- Back, roof and floor of an indoor 630 A tap-off box, IP54, hung on busbar trunking; 1,000 a year.
- Datum, mm: x from the cover's left edge, y back from its face, z from mid-height.
- End walls: x 43/916.
- Cover: inner face y 1.5, rim inside z ±220.5, foam gap 6, M6 screws x 70/577, z ±205.
- Saddles: front y 252, M6 at x 61/898, z ±100/±170; carry 510 N.
- Plug, x 227: live contacts 50×160, 8 air; shroud fixings x 182/272, z ±67.5; earth strap 50×15, z −112.5, fixings x 189/265.
- Roof: lifting handle x 286/546, y 159, 800 N; opening 236×160 at x 737, y 135, its plate's screws (±130, ±40), (0, ±92) from there.
- Frames: roof x/y 88/77, 334/208, 498/208; back z −152.
- Back: insulators x 154/568, z ±112.5; x 350/460, z −67.5; shaft 9.3 at x 416, z 131.
- Floor fixings: x/y 600/70, 292/145, 292/220.

At 1,000 a year a folded sheet needs no dedicated tool, so the body is 2 mm galvanised steel, laser-cut, bent and powder-coated. Roof, back and floor are one piece with four bends, which leaves no seam along the long edges.

Lips 25 mm wide turn inward at the front. They seat the foam and hold the cover's threaded standoffs, and their face at y 7.5 leaves the 6 mm gap.

All live poles share one opening, 68 x 176 mm. With a hole each, steel would ring single phases and heat up. The opening clears the contacts by 9 mm at the sides and 8 mm above and below. The earth strap carries no load current, so it has its own 52 x 17 mm hole, 16 mm lower.

Shared evenly, the weight is 510 / 8 = 64 N a saddle stud, or 64 / (6 × 2) = 5 MPa on the hole's edge. Outline and windows are broken by 0.3 mm, because hands meet them.

CAD program (build123d, mm):

```python
"""Body."""

from build123d import *

PLAY = 0.3  # of running fits
EDGE = 0.3  # edge break on sheets that hands meet and that are too large for the tumbler
DEPTH = 252
SHEET = 1.5
BODY_T = 2
X0, X1, TOP = 43, 916, 217  # outer faces of the body
LIP = 25
STANDOFF = 8  # threaded standoffs stop the squeeze of the gaskets, and earth the plates on bare seats
LIP_Y = SHEET + STANDOFF - BODY_T
COVER_SCREWS = [(x, z) for x in (70, 577) for z in (205, -205)]
BREAKER_X = 416  # the breaker and both handles share this centre line
BOW_Y = 159
BOW_SPAN = 260
BOW_FEET = [(BREAKER_X + s * BOW_SPAN / 2, BOW_Y) for s in (-1, 1)]
FLANGE_X = 737
FLANGE_Y = 135
WINDOW = (236, 160)
FLANGE_SCREWS = [(u, v) for u in (-130, 130) for v in (-40, 40)] + [(0, 92)]
FLANGE_KEEPER = (0, -92)  # this screw goes in from inside, so the top plate can't drop while the cover is on
SADDLE_STUDS = [(18, z) for z in (-170, -100, 100, 170)]
POLE = 45
*PHASES, NEUTRAL, EARTH = [(1.5 - k) * POLE for k in range(5)]
CARRIER_X = (154, 568)
POSTS = [(x, z) for x in CARRIER_X for z in (-EARTH, EARTH)]
NEUTRAL_POSTS = [(x, NEUTRAL) for x in (350, 460)]  # they brace the neutral against a short circuit
PLUG_X = 227
STRAP = (50, 50, 15)
SHROUD_STUDS = [(u, v) for u in (-45, 45) for v in (NEUTRAL, PHASES[0])]
PLUG_OPENING = (68, 176)  # 8 clear of the jaws
EARTH_STUDS = [(PLUG_X + u, EARTH) for u in (-38, 38)]
BOND_X = 600
BOND_Y = 70
FRAME_W = 206
RAIL_X = 88
FOOT_Z = -152
TOP_SCREWS = [(BREAKER_X - 82, 208), (BREAKER_X + 82, 208), (RAIL_X, 77)]
FOOT_STUDS = [(x, FOOT_Z) for x, _ in TOP_SCREWS]
SIDE_X = BREAKER_X - FRAME_W / 2 - 5
SIDE_STUDS = [(SIDE_X - 16, y) for y in (145, 220)]
SHAFT_X = BREAKER_X
SHAFT_Z = 131
TAIL_D = 9.3
CLEAR = {4: 4.5, 5: 5.5, 6: 6.6, 8: 9, 10: 11}
CLINCH = {5: 6.4, 6: 8.7}
FRONT = (0, -1, 0)
REAR = (0, 1, 0)
UP = (0, 0, 1)
RIGHT = (1, 0, 0)


def on(point, way=FRONT, turn=0):
    """A place at point whose z axis runs along way."""
    return Plane(point, x_dir=UP if way[0] else RIGHT, z_dir=way).location * Rot(Z=turn)


def bent(plane, middle, t, start, end, radius=None):
    """Sheet folded along its middle line in plane, from start to end across it; the inside radius is t unless given."""
    with BuildPart() as sheet:
        with BuildSketch(plane.offset(start)):
            with BuildLine():
                FilletPolyline(middle, radius=(radius or t) + t / 2)
            trace(line_width=t)
        extrude(amount=end - start, dir=plane.z_dir)
    return sheet.part


def deburred(sheet, t, edge, shortest=5):
    """The sheet with its outline and windows broken by edge, or as cut if that is 0; round holes and shorter edges stay square."""
    with BuildPart() as piece:
        add(sheet)
        if edge:
            cuts = piece.faces().filter_by(lambda f: 2 * f.area < t * f.outer_wire().length)
            rims = set(cuts.edges()) & set((piece.faces() - cuts).edges())
            chamfer([e for e in piece.edges() if e in rims and not e.is_closed and e.length > shortest], edge)
    return piece.part


def holes(points, d, way=UP, reach=12):
    """Holes in the part being built, to both sides of each point."""
    with Locations([on(p, way) for p in points]):
        Cylinder(d / 2, 2 * reach, mode=Mode.SUBTRACT)


def at_y(y, points):
    return [(x, y, z) for x, z in points]


def at_z(z, points):
    return [(x, y, z) for x, y in points]


edge = EDGE

y0, y1, z = LIP_Y + BODY_T / 2, DEPTH - BODY_T / 2, TOP - BODY_T / 2
with BuildPart() as body:
    add(bent(Plane.YZ, [(y0, TOP - LIP), (y0, z), (y1, z), (y1, -z), (y0, -z), (y0, LIP - TOP)], BODY_T, X0, X1))
    holes(at_y(LIP_Y, COVER_SCREWS), CLINCH[6], REAR)
    with BuildSketch(Plane.XY.offset(TOP)), Locations((FLANGE_X, FLANGE_Y)):
        RectangleRounded(*WINDOW, 6)
    extrude(amount=-BODY_T, mode=Mode.SUBTRACT)
    holes(at_z(TOP, BOW_FEET + TOP_SCREWS + [(FLANGE_X + u, FLANGE_Y + v) for u, v in FLANGE_SCREWS]), CLEAR[6])
    holes([(FLANGE_X, FLANGE_Y + FLANGE_KEEPER[1], TOP)], CLINCH[6])
    with BuildSketch(Plane.XZ.offset(-DEPTH)), Locations((PLUG_X, 0)):  # one opening for all poles, and one for the earth strap
        RectangleRounded(*PLUG_OPENING, 4)
        with Locations((0, EARTH)):
            RectangleRounded(STRAP[0] + 2, STRAP[2] + 2, 1)
    extrude(amount=BODY_T, mode=Mode.SUBTRACT)
    holes(at_y(DEPTH, [(x, z) for u, z in SADDLE_STUDS for x in (X0 + u, X1 - u)]), CLEAR[6], REAR)
    holes(at_y(DEPTH, FOOT_STUDS + EARTH_STUDS + [(PLUG_X + u, z) for u, z in SHROUD_STUDS]), 6, REAR)
    holes(at_y(DEPTH, POSTS + NEUTRAL_POSTS), 8, REAR)
    holes([(SHAFT_X, DEPTH, SHAFT_Z)], TAIL_D + PLAY, REAR)
    holes(at_z(-TOP, [(BOND_X, BOND_Y), *SIDE_STUDS]), 6)

result = deburred(body.part, BODY_T, edge)
```
